This cross member carries the driven front legs of a field robot, together with a second member 200 mm behind it. It fits between side rails whose inner faces are 2,120 mm apart; they are 40 mm square, and it lies flush with them above and below.

All places are from its middle. Each leg hangs underneath on two M8 bolts, 124 mm apart on the centreline. The outer bolt must slide from 708 to 928 mm and stop there. The member behind has bolts from 550 to 928 mm, and the shop wants one slot setting for both. A steel nut bar 32 mm wide slides inside and must not turn.

Drive force reaches it as about 1 kN up or down at each leg, and double at peak. Ribs welded to its front face pass part of this on. Two 60 mm square tubes, welded to its rear face at ±1,005 mm, take the legs' pitching moment to the rear of the frame. Channels 20 mm high, welded on top from 750 to 1,035 mm on each side, stiffen its ends. A tank tray hangs from M6 screws underneath at ±494 mm, about 90 N each. Yearly need: 12.

The neighbours give a 40 × 40 mm section, 2,120 mm long with square ends. I choose 6061-T6 tube with a 3 mm wall, because its underside is slotted just where the legs pull. The 34 mm bore keeps the nut bar from turning.

Each slot is 9 mm wide, with end centres at 550.5 and 927.5 mm. That is longer at the inner end than these bolts need, but it lets both members be slotted at one setting. The outer M8 bolt stops against the slot's end at 928 mm; inward, the member behind stops the leg at 708.

Two 9 mm holes in the underside take flat-headed M6 rivet nuts for the tray. They are drilled once the frame is welded, so that shrinkage doesn't move them.

The highest stress is at the outer bolts with the legs set inward. I estimate a range of about 78 MPa between braking and driving, and that joint needs a fatigue test.

CAD program (FreeCAD, mm):

```python
"""Front leg rail."""

import FreeCAD as App
import Part
from FreeCAD import Vector

WIDTH = 2200
RAIL, RAIL_CORNER = 40, 2
HEAVY_WALL = 3
CROSS_LENGTH = WIDTH - 2 * RAIL
SLOT_W = 9
TRACK_MIN, TRACK_MAX = 1650, 2090  # rows 350 to 700 apart
RIVET_NUT = {6: (9, 13, 1.5, 15.5)}  # hole, head, head height, length
LEG_INSET = 30
INNER_TAB = 188
TAB_PITCH = INNER_TAB - LEG_INSET
FRONT_TRACK = 1970
FRONT_LEG_X = 868
TRAY_BOLT_X = 494


def box_section(length, size, wall, corner):
    outer = Part.makeBox(length, size, size, Vector(-length / 2, -size / 2, -size / 2))
    outer = outer.makeFillet(corner, [e for e in outer.Edges if e.Length > size + 1])
    bore = size - 2 * wall
    return outer.cut(Part.makeBox(length + 2, bore, bore, Vector(-length / 2 - 1, -bore / 2, -bore / 2)))


def nut_holes(spots, size, face):
    """Holes for rivet nuts in a rail's top (1) or underside (-1)."""
    hole = RIVET_NUT[size][0]
    return [Part.makeCylinder(hole / 2, 6, Vector(x, y, face * RAIL / 2), Vector(0, 0, -face)) for x, y in spots]


def travel(track):
    return (TRACK_MIN - track) / 2, (TRACK_MAX - track) / 2


def slot_ends(leg_x, track):
    """Centres of the ends of a row-setting slot: the M8 bolts stop against them."""
    play = (SLOT_W - 8) / 2
    inward, outward = travel(track)
    return leg_x - TAB_PITCH + inward + play, leg_x + outward - play


FRONT_SLOT = slot_ends(FRONT_LEG_X, FRONT_TRACK)
FRONT_LEG_RAIL_HOLES = nut_holes([(s * TRAY_BOLT_X, 0) for s in (-1, 1)], 6, -1)


def row_slots(ends):
    slots = []
    r, z = SLOT_W / 2, -RAIL / 2
    for s in (-1, 1):
        x1, x2 = sorted(s * x for x in ends)
        profile = Part.Wire([
            Part.LineSegment(Vector(x1, -r, z), Vector(x2, -r, z)).toShape(),
            Part.Arc(Vector(x2, -r, z), Vector(x2 + r, 0, z), Vector(x2, r, z)).toShape(),
            Part.LineSegment(Vector(x2, r, z), Vector(x1, r, z)).toShape(),
            Part.Arc(Vector(x1, r, z), Vector(x1 - r, 0, z), Vector(x1, -r, z)).toShape(),
        ])
        slots.append(Part.Face(profile).extrude(Vector(0, 0, HEAVY_WALL)))
    return slots


def front_leg_rail(length, holes):
    rail = box_section(length, RAIL, HEAVY_WALL, RAIL_CORNER)
    return rail.cut(holes + row_slots(FRONT_SLOT))


result = front_leg_rail(CROSS_LENGTH, FRONT_LEG_RAIL_HOLES)
Part.show(result)
```
